Grippers are mounted on this last piece of a robot arm, whose face must follow ISO 9409-1-50-4-M6: a 63 mm rim, a 31.5 mm bore, four M6 threads on a 50 mm circle and a 6 mm dowel hole. Behind it, 15 mm from the tool face, turns an output flange 50 mm across, with six M4 threads reached through it on a 24 mm circle and a 3 mm dowel standing 3 mm out, 16.5 mm from the axis, midway between two of them. A fixed seal and ring begin 2 mm behind the flange's face. Behind the flange, a cable tube of 6 mm bore runs back along the axis, and its way out to the tool stays open. A fixed cover of 131 mm inside diameter surrounds the piece and ends 0.5 mm behind the tool face; the gap inside it should be closed. The tool weighs 3 kg, and the drive can give 44 N m. The arm works indoors, and 100 plates are made a year.

The standard fixes the front and the flange fixes the back; I choose what lies between. I turn the plate from 6061, drill and tap it, and black anodise it.

The output screws go in from the front. On their 24 mm circle, 7 mm heads reach 31 mm across, so they just fit the 31.5 mm bore. I make that bore 10 mm deep: the 4 mm heads then lie 6 mm below the tool face, on a 5 mm floor.

A lip 1.5 mm high centres the plate on the 50 mm flange and stays 0.5 mm clear of the fixed ring. The M6 threads are 9 mm deep and blind. A thin disc, 130 mm across and 2 mm thick, closes the cover with 0.5 mm of gap all round. It sits 6.5 mm behind the tool face, so the 63 mm rim stands free for the tool's recess.

The model, in FreeCAD:

```python
"""Tool plate. The tool face lies at z = -118 and looks toward -z; the output flange's face is at z = -103."""

import math
import FreeCAD as App
import Part
from FreeCAD import Vector


def ring(r, count, start=0):
    """A bolt circle: its radius, and the angle of each hole."""
    return r, [start + k * 360 / count for k in range(count)]


FRONT = 78
TOOL_BAND = 40
GAP = 0.5  # between covers that turn on each other
PITCH = {3: 0.5, 4: 0.7, 5: 0.8, 6: 1, 8: 1.25, 16: 1.5}
CLEAR = {3: 3.4, 4: 4.5, 5: 5.5, 6: 6.6, 8: 9}
PLAY = 0.02
SLIP = 0.1
LEAD, EDGE = 0.5, 0.3  # a lead-in chamfer, a broken edge
TUBE_BORE = 6
DOWEL_OUT = 3


class LIGHT:
    face = -103
    seal = (50, 58, 4)
    bolts = ring(12, 6, 30)
    bolt = (4, 20)
    dowel = (16.5, [120])


COVER_R = 65.5
COLLAR_R = COVER_R - GAP
LIP_W = 3
LIP_H = 1.5
TOOL_R, TOOL_BORE, TOOL_BORE_DEEP, TOOL_DISC = 31.5, 31.5, 10, 2
TOOL_SPIGOT = 6.5  # the 63 h8 rim stands this far out of the disc that closes the cover
TOOL_SCREWS, TOOL_THREAD, TOOL_DOWEL, TOOL_DOWEL_DEEP = ring(25, 4, 45), 9, (25, [0]), 7
TOOL_Z = -FRONT - TOOL_BAND


def polar(r, angle):
    return r * math.cos(math.radians(angle)), r * math.sin(math.radians(angle))


def spots(circle):
    r, angles = circle
    return [polar(r, a) for a in angles]


def over(circle, z, r, depth):
    """Holes in a face that looks toward +z."""
    return [Part.makeCylinder(r, depth, Vector(x, y, z), Vector(0, 0, -1)) for x, y in spots(circle)]


def under(circle, z, r, depth):
    """Holes in a face that looks toward -z."""
    return [Part.makeCylinder(r, depth, Vector(x, y, z)) for x, y in spots(circle)]


def chamfered(corners):
    """Corners (r, z) or (r, z, chamfer) of a half section, as plain points."""
    points = []
    for k, (r, z, *size) in enumerate(corners):
        if not size:
            points.append((r, z))
            continue
        for r1, z1, *_ in (corners[k - 1], corners[(k + 1) % len(corners)]):
            share = size[0] / math.hypot(r1 - r, z1 - z)
            points.append((r + (r1 - r) * share, z + (z1 - z) * share))
    return points


def half_section(corners):
    points = [Vector(r, 0, z) for r, z in chamfered(corners)]
    return Part.Face(Part.makePolygon(points + points[:1]))


def drilled_deep(d, thread):
    return thread + 2 * PITCH[d]


def tapped(circle, z, d, thread):
    """A blind tapped hole at each place: the thread, and the core hole below it."""
    return under(circle, z, d / 2, thread) + under(circle, z, (d - PITCH[d]) / 2, drilled_deep(d, thread))


def output_seat(b, z, hole):
    """The corners of the seat that centres a piece on an output flange, from the axis outward."""
    r = b.seal[0] / 2 + PLAY
    return [(hole / 2, z, EDGE), (r, z), (r, z + LIP_H, EDGE), (r + LIP_W, z + LIP_H), (r + LIP_W, z)]


def output_holes(b, z):
    return over(b.bolts, z, CLEAR[b.bolt[0]] / 2, z - TOOL_Z) + over(b.dowel, z, (3 + SLIP) / 2, DOWEL_OUT + 0.3)


DISC_Z = TOOL_Z + TOOL_SPIGOT
TOOL_SECTION = [*output_seat(LIGHT, LIGHT.face, TUBE_BORE), (TOOL_R, LIGHT.face, EDGE), (TOOL_R, DISC_Z + TOOL_DISC), (COLLAR_R, DISC_Z + TOOL_DISC, EDGE), (COLLAR_R, DISC_Z, EDGE),
                (TOOL_R, DISC_Z), (TOOL_R, TOOL_Z, LEAD), (TOOL_BORE / 2, TOOL_Z, LEAD), (TOOL_BORE / 2, TOOL_Z + TOOL_BORE_DEEP), (TUBE_BORE / 2, TOOL_Z + TOOL_BORE_DEEP, EDGE)]

plate = half_section(TOOL_SECTION).revolve(Vector(0, 0, 0), Vector(0, 0, 1), 360)
holes = output_holes(LIGHT, LIGHT.face)
holes += tapped(TOOL_SCREWS, TOOL_Z, 6, TOOL_THREAD)
holes += under(TOOL_DOWEL, TOOL_Z, 3, TOOL_DOWEL_DEEP)
for hole in holes:
    plate = plate.cut(hole)

result = plate
Part.show(result)
```
